Close the left wheel's gear case and guide the outer ends of its shafts. The case swings on its pivot pin. Datum: x left of the robot's middle plane, then (y, z).

The case's rim lies at x 145, its wall 1.8 thick. The opening is a belt round these circles (y, z, radius):

1. Motor (−42, 37.6, 13.2): shaft ends at x 137.
2. Gear (−30.18, 39.68, 10.4): outer face x 140.4.
3. Gear (−18.18, 39.68, 10.4): 144.8.
4. Gear (−10.54, 25.4, 13.4): 144.6.
5. Axle (6, 32.5, 14.6): 4 mm tip, x 142.4 to 146.4, 46 N jammed.
6. Pivot (−45, 19.1, 2.4): 4 mm pin, running through.

Gears 2 to 4 turn on 2 mm pins that end at x 146.15. Columns with 1.75 holes stand at (−29, 22), (−5.5, 45) and (−51, 36), tops at x 143. A fixed wall begins at x 148.6. Grease stays in, hair out. One million yearly.

Axle tip and pivot pin both turn in this cover, so it is moulded in acetal, which needs no bushes on steel. It is a 1.8 mm plate with the case's outline, drawn along the shafts.

The axle runs in a 4.15 mm bore, lengthened inward by a boss to x 142.5. The pivot bore is 4.2 mm, in a boss that stands out to x 148.3 and so stays 0.3 mm clear of the fixed wall. The gear pins enter blind holes of 2.05 mm, whose 0.6 mm floors keep the grease in. Thrust faces leave each gear 0.2 mm of play on this side; the first gear needs a boss 4.4 mm long for that. A stub ends 0.4 mm from the motor's shaft and keeps the pinion from creeping off.

Three wells, 7 mm across, reach down on the columns. They sink the heads of the 2.2 mm screws below the face. They don't locate the cover: only the one at (−5.5, 45) comes within 0.15 mm of the case's wall, and the others stand about 0.6 and 4 mm off it. The three gear pins locate it, with 0.05 mm of play in their holes.

The model, in CadQuery:

```python
"""Left gear cover."""

import math
import cadquery as cq


def polar(radius, angle, centre=(0, 0)):
    return centre[0] + radius * math.cos(math.radians(angle)), centre[1] + radius * math.sin(math.radians(angle))


def heading(a, b):
    return math.degrees(math.atan2(b[1] - a[1], b[0] - a[0]))


def between(a, to_a, b, to_b, side):
    """The point to_a from a and to_b from b, on the left (1) or right (-1) of the way from a to b."""
    span = math.dist(a, b)
    return polar(to_a, heading(a, b) + side * math.degrees(math.acos((to_a**2 + span**2 - to_b**2) / (2 * to_a * span))), a)


THIN = 1.8
DRAFT = 1
SMALL_CLEAR = 2.5
PINION = (0.5, 12, 0.3, 3.4)
FIRST_GEAR = (0.5, 36, -0.3, 3), (0.5, 12, 0.3, 3.6)
SECOND_GEAR = (0.5, 36, -0.3, 3), (0.6, 14, 0.3, 4.6)
THIRD_GEAR = (0.6, 40, -0.3, 4), (0.8, 13, 0.3, 6.8)
AXLE_GEAR = (0.8, 32, -0.3, 6)
GEAR_PIN = 2
END_PLAY = 0.2
SHAFT_END = 5.5


def centres(a, b):
    return a[0] * (a[1] + b[1]) / 2


TRACK = 240
WHEEL_D = 65
WHEEL_WIDE = 20
WHEEL_X = (TRACK - WHEEL_WIDE) / 2
AXLE = (6, WHEEL_D / 2)  # (y, z)
PIVOT = (-45, 19.1)
PIVOT_PIN = (4, 50)
WHEEL_STAGES = [(PINION, FIRST_GEAR[0]), (FIRST_GEAR[1], SECOND_GEAR[0]), (SECOND_GEAR[1], THIRD_GEAR[0]), (THIRD_GEAR[1], AXLE_GEAR)]
WHEEL_SHAFTS = [(-42, 37.6)]
WHEEL_SHAFTS.append(polar(centres(*WHEEL_STAGES[0]), 10, WHEEL_SHAFTS[0]))
WHEEL_SHAFTS.append(polar(centres(*WHEEL_STAGES[1]), 0, WHEEL_SHAFTS[1]))
WHEEL_SHAFTS += [between(WHEEL_SHAFTS[2], centres(*WHEEL_STAGES[2]), AXLE, centres(*WHEEL_STAGES[3]), -1), AXLE]
CASE_X = 131.5
CASE_RIM = 145
WHEEL_PIN = (132.15, 14)  # where the gear pins start, and their length
WHEEL_GEAR_X = (133.6, 133.8, 137.2, 144.6, 134)  # first face of the pinion and of each gear
CASE_ROOM = [(*p, r) for p, r in zip([*WHEEL_SHAFTS, PIVOT], (13.2, 10.4, 10.4, 13.4, 14.6, 2.4))]
CASE_SCREWS = [(-29, 22), (-5.5, 45), (-51, 36)]
WELL = (106.2, 150.4, -60.2, 44)  # outside of the fixed walls round the wheel, in x and y; they are THIN thick
AXLE_HEAD, AXLE_STEPS = (9, 4), [(6, 19.3), (5, 27.8), (4, 32.4)]  # hexagon; (diameter, reach from the head)


def across(x):
    """A workplane across the axle at x, drawn on in (y, z)."""
    return cq.Workplane("YZ", origin=(x, 0, 0))


def discs(points, d, start, end, draft=0):
    """Round bars from start to end in x, narrowing by draft as they go."""
    return across(start).pushPoints(points).circle(d / 2).extrude(end - start, taper=draft)


def disc(d, at, start, end, draft=0):
    return discs([at], d, start, end, draft)


def hull(circles, grow, start, end):
    """A plate from start to end in x, with the outline of a belt laid round circles (x, y, radius)."""
    circles, chain = [(x, y, r + grow) for x, y, r in circles], []
    for step in range(360):
        u, v = polar(1, step + 0.5)
        far = max(circles, key=lambda c: c[0] * u + c[1] * v + c[2])
        if far not in chain[-1:]:
            chain.append(far)
    chain = chain[:-1] if chain[0] == chain[-1] else chain
    runs = list(zip(chain, chain[1:] + chain[:1]))
    normals = [heading(a, b) - math.degrees(math.acos((a[2] - b[2]) / math.dist(a[:2], b[:2]))) for a, b in runs]
    belt = across(start).moveTo(*polar(chain[0][2], normals[-1], chain[0]))
    for k, (a, b) in enumerate(runs):
        sweep = (normals[k] - normals[k - 1]) % 360
        belt = belt.threePointArc(polar(a[2], normals[k - 1] + sweep / 2, a), polar(a[2], normals[k], a))
        belt = belt.lineTo(*polar(b[2], normals[k], b))
    return belt.close().extrude(end - start)


WHEEL_GEAR_SPANS = [(WHEEL_GEAR_X[1], WHEEL_GEAR_X[1] + FIRST_GEAR[0][3] + FIRST_GEAR[1][3]),
                    (WHEEL_GEAR_X[2], WHEEL_GEAR_X[2] + SECOND_GEAR[0][3] + SECOND_GEAR[1][3]),
                    (WHEEL_GEAR_X[3] - THIRD_GEAR[0][3] - THIRD_GEAR[1][3], WHEEL_GEAR_X[3])]
COLUMN_TOP = CASE_RIM - 2

face = CASE_RIM + THIN

# wells for the screw heads, trimmed to clear the case's wall
wells = discs(CASE_SCREWS, 7, CASE_RIM, COLUMN_TOP).intersect(hull(CASE_ROOM, -0.15, CASE_RIM, COLUMN_TOP))

cover = (
    hull(CASE_ROOM, THIN, CASE_RIM, face)
    .union(disc(8, PIVOT, CASE_RIM, WELL[1] - THIN - 0.3))
    .union(wells)
    .union(disc(8, AXLE, CASE_RIM, WHEEL_X + AXLE_HEAD[1] + AXLE_STEPS[1][1] + 0.7))
    .cut(disc(AXLE_STEPS[2][0] + 0.15, AXLE, face, CASE_X))
    .cut(disc(PIVOT_PIN[0] + 0.2, PIVOT, CASE_X, WELL[1]))
)

# a thrust boss up to each gear's face, and a blind hole for the pin
for point, (_, b) in zip(WHEEL_SHAFTS[1:4], WHEEL_GEAR_SPANS):
    thrust = b + END_PLAY
    if abs(thrust - CASE_RIM) > 0.05:
        cover = cover.union(disc(3.9, point, CASE_RIM, thrust, DRAFT))
    cover = cover.cut(disc(GEAR_PIN + 0.05, point, sum(WHEEL_PIN) + 0.05, thrust))

result = (
    cover
    .union(disc(3, WHEEL_SHAFTS[0], CASE_RIM, CASE_X + SHAFT_END + 0.4, DRAFT))  # keeps the pinion on its shaft
    .cut(discs(CASE_SCREWS, 4.6, face, CASE_RIM - 0.2))
    .cut(discs(CASE_SCREWS, SMALL_CLEAR, face, COLUMN_TOP))
)
```
